Inside a welded steel stand, a robot controller needs something to stand on. The controller weighs 7.5 kg, is 364 mm long over its ears, and is held by two M4 screws from above. Nobody should have to hold a nut underneath while driving them.

From the stand's centre, the screws are at x = ±176, y = -35. An earth lug needs another M4 at x = -110, y = 150. Two M20 cable glands pass through at x = ±30, y = 150; their clamp nuts go on from below, through the stand's open sides. Legs leave 380 mm clear in x. The two rails that carry the shelf run along x, are 40 mm wide and have their centre lines at y = ±190. It may be welded to them. We build 12 stands a year.

The screws decide the thickness. With no loose nuts below, the M4 threads have to be in the shelf itself, and 4 mm gives them 5.7 turns at 0.7 pitch. A 1.5 mm sheet would give two. Bending is no issue: 74 N spread over the 340 mm between the rails is about 3 MPa.

So it is a flat plate of S235, 376 x 380 x 4 mm, laser cut, with three holes tapped M4 afterwards. The length leaves 2 mm at each leg for weld distortion. The depth ends on the rails' centre lines, so each edge rests on 20 mm of tube and leaves the other 20 mm for the weld.

The controller's screws are 12 mm from the ends. The gland holes are 20.4 mm, behind the controller, where the cables come up.

CAD program (CadQuery, mm):

```python
"""Bench stand shelf."""

import math
import cadquery as cq


def pair(x, y=0):
    return [(-x, y), (x, y)]


def polar(radius, angle):
    return radius * math.cos(math.radians(angle)), radius * math.sin(math.radians(angle))


def about(place, points):
    """Points moved to a place (x, y), or (x, y, angle)."""
    cos, sin = polar(1, place[2]) if len(place) > 2 else (1, 0)
    return [(place[0] + x * cos - y * sin, place[1] + x * sin + y * cos) for x, y in points]


FRAME = (40, 40, 3)
BENCH_STAND = (460, 420, 890)
TUBE = FRAME[0]
CONTROLLER_EARS = pair(176)
CONTROLLER_AT = {"Bench": (0, -35), "Cell": (65, -128)}
SHELF_ENTRIES = pair(30, 150)
SHELF_EARTH = (-110, 150)
TRAY = (900, 600, 4)
GLAND_HOLE = 20.4


def plate(length, width, thickness, *drilled):
    """A rectangular plate about its centre, with through holes given as (diameter, points)."""
    p = (
        cq.Workplane("XY")
        .box(length, width, thickness, centered=(True, True, False))
        .edges("|Z")
        .fillet(2)
    )
    for d, points in drilled:
        p = p.faces(">Z").workplane(origin=(0, 0, 0)).pushPoints(points).hole(d)
    return p


size = BENCH_STAND
kind = "Bench"

result = plate(
    size[0] - 2 * TUBE - 4,
    size[1] - TUBE,
    TRAY[2],
    (4, [*about(CONTROLLER_AT[kind], CONTROLLER_EARS), SHELF_EARTH]),
    (GLAND_HOLE, SHELF_ENTRIES),
)
```
